We need the closing disc of a DN50 butterfly valve, 5,000 a year at low cost, to hold 10 bar (2,120 N) in water, air or oil and to leave at least 40% of the 52 mm bore free when it stands open. It seals in a rubber liner with a 52 mm bore and two flats 22.5 mm above and below the centre, where the stem passes through. From the same centre, the stem is 13.9 mm round down to -1 mm, has an oblong drive of 9.95 × 10.45 mm to -20 mm, the smaller size along the pipe when shut, and is 9.4 mm below that; it brings 10 Nm and is pushed in from above.

Stainless would need no coat, but cost favours iron dipped in 0.25 mm of polyamide. I choose ductile iron because only 3 mm of metal is left beside the stem's bore. It is sand cast, then turned under size by the coat.

The plate tapers from 9 mm to about 5 mm at the rim, with a 20 mm rib along the stem. Open, that leaves about half the bore free.

Turned to 52.7 mm and coated to 53.2 mm, the rim presses 0.6 mm into the rubber. It is rounded to R3.5, and its corners lie over 1 mm below the crown, so they don't cut the liner. The hubs end 23.25 mm from the centre bare, and press in 1 mm once coated.

A 10 × 10.5 mm socket, 17 mm long, is broached right through and takes the torque. Both hubs are bored to 14 mm, so each meets the rubber round a plain circular mouth. Bores and socket must be plugged for the dip: a coat would close them to 13.5 mm and 9.5 × 10 mm, and the stem would not go in. The hubs' press on the rubber keeps the bare iron inside dry.

CAD program (build123d, mm):

```python
"""Disc."""

from build123d import *

MOUTH_EDGE = 0.3
BORE = 52
LINER_D = 82
HUB_SEAT = 22.5
RIM_SQUEEZE, HUB_SQUEEZE, DIP_COAT = 0.6, 1, 0.25  # how far the coated disc presses into the rubber
DISC_D, DISC_HUB = BORE + 2 * (RIM_SQUEEZE - DIP_COAT), HUB_SEAT + HUB_SQUEEZE - DIP_COAT  # the bare iron
DISC_T, RIM_T, RIB_D, DISC_STOCK = 9, 4.5, 20, 1.5
CROWN_R, CROWN_H = 3.5, 1.4  # the rounded sealing edge
STEM_D = 14
DRIVE = (10, 10.5)
DRIVE_END = -20
SOCKET_TOP, SOCKET_PILOT = -3, 10.2


def disc_casting():
    """A tapered plate with a rib, inside a sphere that leaves stock on rim and hubs."""
    with BuildPart() as disc:
        with BuildSketch():
            edge = DISC_D / 2 + 3
            Polygon((-DISC_T / 2, 0), (DISC_T / 2, 0), (RIM_T / 2, edge), (-RIM_T / 2, edge), align=None)
        revolve(axis=Axis.X)
        with BuildSketch() as rib:
            Circle(RIB_D / 2)
            Rectangle(RIM_T, RIB_D + 12)
            fillet(rib.vertices().filter_by(lambda v: 1 < abs(v.Y) < RIB_D / 2), 6)
        extrude(amount=edge, both=True)
        Sphere(DISC_D / 2 + DISC_STOCK, mode=Mode.INTERSECT)
    return disc.part


with BuildPart() as disc:
    add(disc_casting())
    with BuildSketch():  # the crown keeps the rim's corners clear of the rubber
        Rectangle(2 * RIB_D, DISC_D / 2 - CROWN_H, align=(Align.CENTER, Align.MIN))
        with Locations((0, DISC_D / 2 - CROWN_R)):
            Circle(CROWN_R)
    revolve(axis=Axis.X, mode=Mode.INTERSECT)
    Box(LINER_D, LINER_D, 2 * DISC_HUB, mode=Mode.INTERSECT)
    for hub, depth in ((Plane.XY, DISC_HUB - SOCKET_TOP), (Plane.XY.reverse(), DISC_HUB + DRIVE_END)):
        with Locations(hub.offset(DISC_HUB)):  # both hubs meet the rubber with a round bore; the socket lies between
            CounterSinkHole(STEM_D / 2, STEM_D / 2 + MOUTH_EDGE, depth, 90)
    Hole(SOCKET_PILOT / 2)
    Box(*DRIVE, DISC_D, mode=Mode.SUBTRACT)

result = disc.part
```
